Turning this roller in the side of a fidget pad should give a row of even clicks, about one for every 30°, and it should stay put in between. A sprung pin pushes radially at the middle of its length with 1.3 to 1.7 N; the pin's chisel nose has a 0.4 mm radius, is 3 mm wide along the axis and reaches in to 4 mm from it. From mid-length, bearing seats of 2.8 mm bore, open on one side, start 7.7 mm out and leave room to 10 mm, and the window ends at 7.5 mm with a radius of 5.0 mm. Finger load is up to 50 N inward, and 200,000 are needed a year.

Clicks every 30° mean twelve notches, and these can serve as the finger's grip as well. They run the whole length, so they lie along the mould's pull and need no slides. Half a degree of draft lets the ABS part release, and costs only 0.13 mm of radius from end to end.

The notches are about 0.5 mm deep, between radii of 4.0 and 4.5 mm. Their flanks are shallow, so the pin rides up instead of locking, and edges rounded to 0.3 mm spare both the nose and the finger.

Moulded stubs, 2.5 mm thick, drop into the open seats. With 25 N on each from a centred push, at a lever of about 1.35 mm, they see 25 × 1.35 / 1.53 mm³ = 22 MPa. Both ends are cored round the stubs, which leaves a rim 1.3 to 2 mm thick; four spokes carry each stub. A solid web 3.4 mm wide stays in the middle and backs the pin's track.

CAD program (FreeCAD, mm):

```python
"""Click roller."""

import FreeCAD as App
import Part
from FreeCAD import Vector
from math import atan2, cos, degrees, hypot, pi, radians, sin, tan

WALL = 2
RIB_DRAFT = 0.6
ROLLER_L = 14.4
NOTCHES, NOTCH_TIP_R, NOTCH_ROOT_R = 12, 4.6, 4
STUB_D = 2.5
STUB_L = 2.2
GUIDE_DRAFT = 0.5

ORIGIN = Vector(0, 0, 0)
X = Vector(1, 0, 0)
Z = Vector(0, 0, 1)


def polygon(points):
    """A flat face within the points."""
    return Part.Face(Part.makePolygon(points + points[:1]))


def revolved(*points):
    """An outline of (r, z) points, revolved about z."""
    return polygon([Vector(r, 0, z) for r, z in points]).revolve(ORIGIN, Z, 360)


def polar(r, count, start=0):
    """Evenly spaced points round the origin."""
    return [(r * cos(a), r * sin(a)) for a in (radians(start + 360 * k / count) for k in range(count))]


def roller_ends(body):
    """Cores a roller from both ends, round its stub axles; four spokes carry each stub."""
    end, r = ROLLER_L / 2, STUB_D / 2
    core = revolved((0, 1.7), (2.45, 1.7), (2.55, end), (0, end))
    stub = revolved((0, 1.7), (r + 0.2, 1.7), (r + 0.1, end), (r, end), (r, end + STUB_L), (0, end + STUB_L))
    t = (end - 1.7) * tan(radians(RIB_DRAFT))
    x1, x2 = 2 - WALL / 2, 2 + WALL / 2
    # a wedge narrows along y, so it is turned up to z
    spoke = Part.makeWedge(x1, 1.7, -0.5, -0.5 + t, x1 + t, x2, end, 0.5, 0.5 - t, x2 - t).rotated(ORIGIN, X, 90)
    spokes = [spoke.rotated(ORIGIN, Z, 90 * k) for k in range(4)]
    axle = stub.multiFuse(spokes).removeSplitter()
    cored = body.cut(core).cut(core.mirror(ORIGIN, Z))
    return cored.fuse(axle).fuse(axle.mirror(ORIGIN, Z)).removeSplitter()


# shallow notches, for the detent and for grip
inset = ROLLER_L * tan(radians(GUIDE_DRAFT))
flank = atan2(NOTCH_ROOT_R * sin(pi / NOTCHES), NOTCH_TIP_R - NOTCH_ROOT_R * cos(pi / NOTCHES))
turn = 90 - 180 / NOTCHES - degrees(flank)  # half the bend at a notch root
bottom = -ROLLER_L / 2
tips = [Vector(x, y, bottom) for x, y in polar(NOTCH_TIP_R, NOTCHES)]
roots = [Vector(x, y, bottom) for x, y in polar(NOTCH_ROOT_R, NOTCHES, 180 / NOTCHES)]

notches = []
root_rounds = []
for k, root in enumerate(roots):
    inward = 180 + 180 * (2 * k + 1) / NOTCHES

    # both flanks of a notch lean with the line of its root
    a = radians(inward)
    lean = inset / cos(radians(turn))
    sides = [root + (tip - root) * 3 for tip in (tips[k], tips[(k + 1) % NOTCHES])]
    notches.append(polygon([root] + sides).extrude(Vector(lean * cos(a), lean * sin(a), ROLLER_L)))

    # the draft rounds the root to a slender cone, with its apex at the bottom
    a = radians(inward - turn)
    out = Vector(cos(a), sin(a), 0)
    up = Z * ROLLER_L
    profile = polygon([root, root + out * 0.5, root + out * 0.5 + up, root + out * inset + up])
    root_rounds.append(profile.revolve(root, Z, 2 * turn))

blank = Part.makeCylinder(NOTCH_TIP_R + 0.1, ROLLER_L, Vector(0, 0, bottom))
roller = blank.cut(notches).removeSplitter()
tip_edges = [
    e
    for e in roller.Edges
    if e.Length > ROLLER_L / 2
    and hypot(e.CenterOfMass.x, e.CenterOfMass.y) > (NOTCH_TIP_R + NOTCH_ROOT_R) / 2
]
roller = roller.makeFillet(0.3, tip_edges)
roller = roller.multiFuse(root_rounds).removeSplitter()

result = roller_ends(roller)
Part.show(result)
```
